Between a small gear motor and a lead screw we need a coupling that passes 0.1 N m but keeps the screw's thrust, up to 242 N either way, off the gearbox. Distances run down from the motor's mounting face.

The motor shaft is 3 mm, 2.5 mm across its flat, and ends at 10 mm. It may sit slightly off the screw's axis and must stay free lengthwise. A thrust ball bearing, 6 mm bore and 12 mm outside, fills the room from 3.5 to 8 mm. A second one, 4 mm bore and 10 mm outside, begins at 19.5 mm and runs on the screw itself. The screw is a 4 mm stainless rod, threaded M4 × 0.7, whose end lies at 13.3 mm. It must never work loose when the motor reverses.

The housing leaves a bore of 11 mm round the coupling. Assembly is blind: the shaft has to find its way in. 400 a year.

The body fills the space between the bearings: 10 mm across and 11.5 mm long, with a shoulder for each, so thrust of either sign goes through balls into the housing. A 5.97 mm hub, 4.2 mm high, centres the upper bearing.

The motor shaft enters a milled slot through that hub. It is 2.65 mm wide across the flat, which gives 0.15 mm of float, and 4 mm long, so the shaft is free along it and lengthwise. A cone at the mouth guides the shaft in. Only about 1 mm of hub is left beside the slot's ends, and the torque bears on narrow edges, so I choose 7075-T6 rather than a softer aluminium.

From below, an M4 thread 7.25 mm deep takes the screw, which is bonded in. An M2 set screw from the side, 3 mm above the lower end, locks it against reversing. The part is turned, then the slot is milled.

CAD program (CadQuery, mm):

```python
"""Coupler. Trapped between the two thrust bearings, so that the screw's thrust passes the gearbox by.

z points up, toward the motor, whose mounting face lies at z = -31.5.
"""

from math import radians, tan
import cadquery as cq

LEAD_IN = 0.3
MOTOR_Z = -31.5
SHAFT_D = 3
SHAFT_FLAT = 2.5
BULKHEAD_T = 3.5
UPPER_BORE = 6
UPPER_H = 4.5
COUPLER_D = 10
COUPLER_L = 11.5
COUPLER_HUB_L, COUPLER_HUB_PLAY = 4.2, 0.03
COUPLER_SLOT_L, COUPLER_SLOT_R, COUPLER_SLOT_DEPTH = 4, 1, 6.9
COUPLER_FLOAT = 0.15  # of the motor's shaft across the slot; along it, and lengthwise, it is free
COUPLER_MOUTH_D = 4.6
COUPLER_THREAD, COUPLER_DRILL = 7.25, 8.3
SCREW_D = 4
SCREW_CORE_D = 3.3
GRUB_D = 2
GRUB_Z = -48
UPPER_BEARING_TOP = MOTOR_Z - BULKHEAD_T
COUPLER_TOP = UPPER_BEARING_TOP - UPPER_H
COUPLER_BOTTOM = COUPLER_TOP - COUPLER_L


def drill_point(d):
    """The length of a 118 degree drill's point."""
    return d / 2 / tan(radians(59))


def section(points):
    """The half section of a turned piece, from (radius, height) points."""
    return cq.Workplane("XZ").polyline(points).close()


def socket_outline():
    """The slot that takes the motor's shaft across its flat, and lets it float."""
    return (
        cq.Sketch()
        .push([((SHAFT_FLAT - SHAFT_D) / 2, 0)])
        .rect(SHAFT_FLAT + COUPLER_FLOAT, COUPLER_SLOT_L)
        .reset()
        .vertices()
        .fillet(COUPLER_SLOT_R)
        .reset()
    )


hub, r, mouth, top = (UPPER_BORE - COUPLER_HUB_PLAY) / 2, COUPLER_D / 2, COUPLER_MOUTH_D / 2, COUPLER_TOP + COUPLER_HUB_L
thread_top, drill_top = COUPLER_BOTTOM + COUPLER_THREAD, COUPLER_BOTTOM + COUPLER_DRILL

coupler = section([(0, top - mouth), (mouth, top), (hub - LEAD_IN, top), (hub, top - LEAD_IN), (hub, COUPLER_TOP), (r, COUPLER_TOP),
                   (r, COUPLER_BOTTOM + LEAD_IN), (r - LEAD_IN, COUPLER_BOTTOM), (SCREW_D / 2, COUPLER_BOTTOM), (SCREW_D / 2, thread_top),
                   (SCREW_CORE_D / 2, thread_top), (SCREW_CORE_D / 2, drill_top),
                   (0, drill_top + drill_point(SCREW_CORE_D))]).revolve(360, (0, 0, 0), (0, 1, 0))
socket = cq.Workplane("XY", origin=(0, 0, top)).placeSketch(socket_outline()).extrude(-COUPLER_SLOT_DEPTH)
grub = cq.Workplane("YZ", origin=(0, 0, GRUB_Z)).circle(GRUB_D / 2).extrude(COUPLER_D)

result = coupler.cut(socket).cut(grub)
```
